An upright wall is needed at the front of a robot's battery bay, to stop the 7 kg pack, which pushes with 70 N when braking at 1 g. Heights are from the ground, widths from the centreline. It stands on a steel floor at 85.5 mm, between side walls at ±223.5 mm, and joins the end of a steel channel 187 mm wide with its underside at 152.5 mm. A tray rests on top at 296 mm, held by M5 screws 140 mm left and 62 mm right, 13.5 mm ahead of the pack's face. The pack's 66 × 20 mm plug passes at 225.4 mm into a connector in front, held by M4 press-in studs at ±58 mm. Two 60 mm fans sit behind at ±148 mm, height 150 mm, each on two diagonal M4 screws 50 mm apart both ways. Two 6 mm cables with plugs pass at height 115 mm, 18 and 42 mm left. Dry, inside the body; 200 a year.

The plate must stop a pack, carry a connector and two fans, and hold up a tray, all with light loads. One piece of 1.52 mm DC01 does it: laser-cut, folded once, and easily welded to floor and channel.

The top folds forward by 24 mm. That flange supports the tray, stiffens the edge and takes the two M5 clinch nuts. The fan screws also get clinch nuts, so nobody has to hold a nut on the plate's far side.

The plug's opening is 72 × 26 mm, 3 mm clear all round, so the connector guides the plug and the sheet doesn't. The plate around it stops the pack, so the connector's two studs are pressed into 4 mm holes from behind, with their heads flush. Each fan blows through a 56 mm hole. Below, a window of 160 × 42 mm with 12 mm corners passes the cables with their plugs.

The plate is 376 mm wide at the fans, which leaves 12 mm of metal outside their holes. Its upper corners are cut away to 310 mm.

The part in build123d (millimetres):

```python
"""Dock plate. The front faces -y and the left is +x; z = 0 is the ground, and the pack's face lies at y = 20."""

from math import radians, sin, tan
from build123d import *

SHEET = 1.52
BEND_R = 2
CLINCH_HOLE = {3: 4.2, 4: 5.4, 5: 6.4, 6: 8.7}
WHEELBASE = 540
TYRE_R = 150
AXLE_Y = WHEELBASE / 2
AXLE_Z = TYRE_R
BELLY = 84
DECK = 354
FLOOR = BELLY + SHEET
FLANGE = 24
PACK_H = 130
PACK_L = 400
PACK_BACK = 420
TUNNEL_Z = 154
TRAY_Z = 296
SLIDE_T = 6.35
PACK_Z, PACK_FRONT = TUNNEL_Z + SLIDE_T, PACK_BACK - PACK_L
DOCK_Y, DOCK_X, DOCK_Z, DOCK_SCREW = PACK_FRONT - SHEET, 188, PACK_Z + PACK_H / 2, 58
DRIVE_PLATE_W = 112
SADDLE_Y = AXLE_Y + DRIVE_PLATE_W / 2
TRAY_X = 155
TRAY_SCREWS = [(140, DOCK_Y - 12), (-62, DOCK_Y - 12), (108, SADDLE_Y + 15), (-108, SADDLE_Y + 15)]
FAN_X = 148
FAN = 60
FAN_PITCH = 50


def side(x):
    return Plane.YZ.offset(x)


def across(y):
    """Sketched in x and z; its normal points to the front."""
    return Plane.XZ.offset(-y)


def level(z):
    return Plane.XY.offset(z)


def outline(points, plane=Plane.XY):
    """A closed outline; a third number rounds that corner."""
    if sum(a[0] * b[1] - b[0] * a[1] for a, b in zip(points, [*points[1:], points[0]])) < 0:
        points = points[::-1]
    corners = []
    for before, here, after in zip([points[-1], *points], points, [*points[1:], points[0]]):
        p = Vector(*here[:2])
        if len(here) < 3 or not here[2]:
            corners.append([p])
            continue
        a, b = (Vector(*before[:2]) - p).normalized(), (Vector(*after[:2]) - p).normalized()
        half = radians(a.get_angle(b)) / 2
        corners.append([p + a * (here[2] / tan(half)), p + (a + b).normalized() * (here[2] / sin(half) - here[2]), p + b * (here[2] / tan(half))])
    edges = []
    for corner, following in zip(corners, [*corners[1:], corners[0]]):
        if len(corner) == 3:
            edges.append(Edge.make_three_point_arc(*corner))
        if (following[0] - corner[-1]).length > 1e-6:
            edges.append(Edge.make_line(corner[-1], following[0]))
    return plane * Face(Wire(edges))


def rect(x0, x1, y0, y1, r=0):
    return [(x0, y0, r), (x1, y0, r), (x1, y1, r), (x0, y1, r)]


def folded(path, t, plane=Plane.XY, r=BEND_R):
    """The section of a bent sheet that lies to the left of path."""
    ways = [(Vector(*b) - Vector(*a)).normalized() for a, b in zip(path, path[1:])]
    near, far = [], []
    for p, a, b in zip(path, [ways[0], *ways], [*ways, ways[-1]]):
        bend = a.cross(b).Z
        q = Vector(*p) + Vector(-a.Y - b.Y, a.X + b.X) * (t / (1 + a.dot(b)))
        radii = (0, 0) if abs(bend) < 1e-9 else (r + t, r) if bend > 0 else (r, r + t)
        near.append((*p, radii[0]))
        far.append((q.X, q.Y, radii[1]))
    return outline(near + far[::-1], plane)


def holes(plane, points, d, depth):
    """Round holes in the part being built, to depth on both sides of the plane."""
    with Locations(*[plane.location * Pos(*p) for p in points]):
        Cylinder(d / 2, 2 * depth, mode=Mode.SUBTRACT)


def cut(face, depth):
    extrude(face, depth, both=True, mode=Mode.SUBTRACT)


FAN_SCREWS = [(s * FAN_X + t * FAN_PITCH / 2, AXLE_Z + t * FAN_PITCH / 2) for s in (1, -1) for t in (1, -1)]

with BuildPart() as p:
    extrude(folded([(PACK_FRONT, FLOOR), (PACK_FRONT, TRAY_Z), (PACK_FRONT - FLANGE, TRAY_Z)], SHEET, side(0)), DOCK_X, both=True)
    for s in (1, -1):
        cut(outline([(s * TRAY_X, DECK), (s * TRAY_X, 220, 5), (s * (DOCK_X + 1), 190), (s * (DOCK_X + 1), DECK)], across(DOCK_Y)), 2 * FLANGE)
    cut(outline(rect(-80, 80, 100, 142, 12), across(DOCK_Y)), 3)
    cut(outline(rect(-36, 36, DOCK_Z - 13, DOCK_Z + 13, 3), across(DOCK_Y)), 3)
    holes(across(DOCK_Y), [(s * DOCK_SCREW, DOCK_Z) for s in (1, -1)], 4, 3)
    holes(across(DOCK_Y), [(s * FAN_X, AXLE_Z) for s in (1, -1)], FAN - 4, 3)
    holes(across(DOCK_Y), FAN_SCREWS, CLINCH_HOLE[4], 3)
    holes(level(TRAY_Z), TRAY_SCREWS[:2], CLINCH_HOLE[5], 3)

result = p.part
```
